- The removable key of an underwater vehicle's emergency stop. A diver pulls it off by a cord; a reed switch inside the hull then loses its magnet and opens.
- Datum: floor of the cup that it sits in.
- Cup: 26.6 mm bore for the first 1.5 mm, then flaring at 30° to its rim at 6.5 mm. A steel disc, 25 × 3 mm, lies flush in the floor.
- Magnet to carry: N42 disc, 20 mm diameter, 8 mm thick. It must be as near the steel as possible and always leave with the key.
- Cord: on an eye screw with 6 mm of M5 thread, on top. It pulls 10 mm above the key.
- Must come off under 60 N straight up, yet stay put with 11 N of sideways wash and drag on the cord.
- Chlorinated water.
- One a year.

The magnet must never stay behind on the steel, so plastic has to pass beneath it, yet each millimetre there weakens the hold. I print the key in PA12 with a sole of 1 mm. When the key is pulled, the magnet bears on the sole with about 44 N. The magnet's slot leaves the sole without a wall on one side, so I take it as a strip that lies freely across the slot's 20.5 mm. The magnet's face spreads the load to 44 / (π × 10²) = 0.14 MPa, and the strip sees 6 × 0.14 × 20.5² / (8 × 1²) = 44 MPa. Printed PA12 breaks at about 48 MPa, so the sole holds, but with barely a tenth to spare. The walls clamp the strip's ends, which helps. Still, look for cracks in the sole after the pull test: a broken one would leave the magnet on the steel and the reed switch closed.

The body is a plain cylinder, 26 mm across and 18 mm high, so it fits the cup at any angle. Of its height, 11.5 mm stands above the rim for fingers. The magnet slides in through a slot from the side and is potted in epoxy, which leaves the sole unbroken.

A hole on top takes an M5 insert for the eye, with 1.75 mm of nylon left over the magnet's slot. I estimate a hold of 44 N upward and 18 N when tipped by the cord. Both need a pull test.

CAD program (CadQuery, mm):

```python
"""Stop key."""

import cadquery as cq

LEAD_IN = 0.5
KEY_D = 26
KEY_H = 18
KEY_THREAD = 6
MAGNET = (20, 8)
GLUE_PLAY = 0.5
KEY_SOLE = 1  # under the magnet, so that the key always takes it along

# the magnet slides in from the side and is potted in epoxy
pocket = (
    cq.Workplane("XY", origin=(KEY_D / 2, 0, KEY_SOLE))
    .slot2D(KEY_D + MAGNET[0] + GLUE_PLAY, MAGNET[0] + GLUE_PLAY)
    .extrude(MAGNET[1] + GLUE_PLAY / 2)
)

key = (
    cq.Workplane("XY")
    .circle(KEY_D / 2)
    .extrude(KEY_H)
    .edges("%CIRCLE")
    .chamfer(LEAD_IN)
    .cut(pocket)
    .faces(">Z")
    .workplane(origin=(0, 0, KEY_H))
    .hole(6, KEY_THREAD + 1)  # M5 insert
)

result = key
```
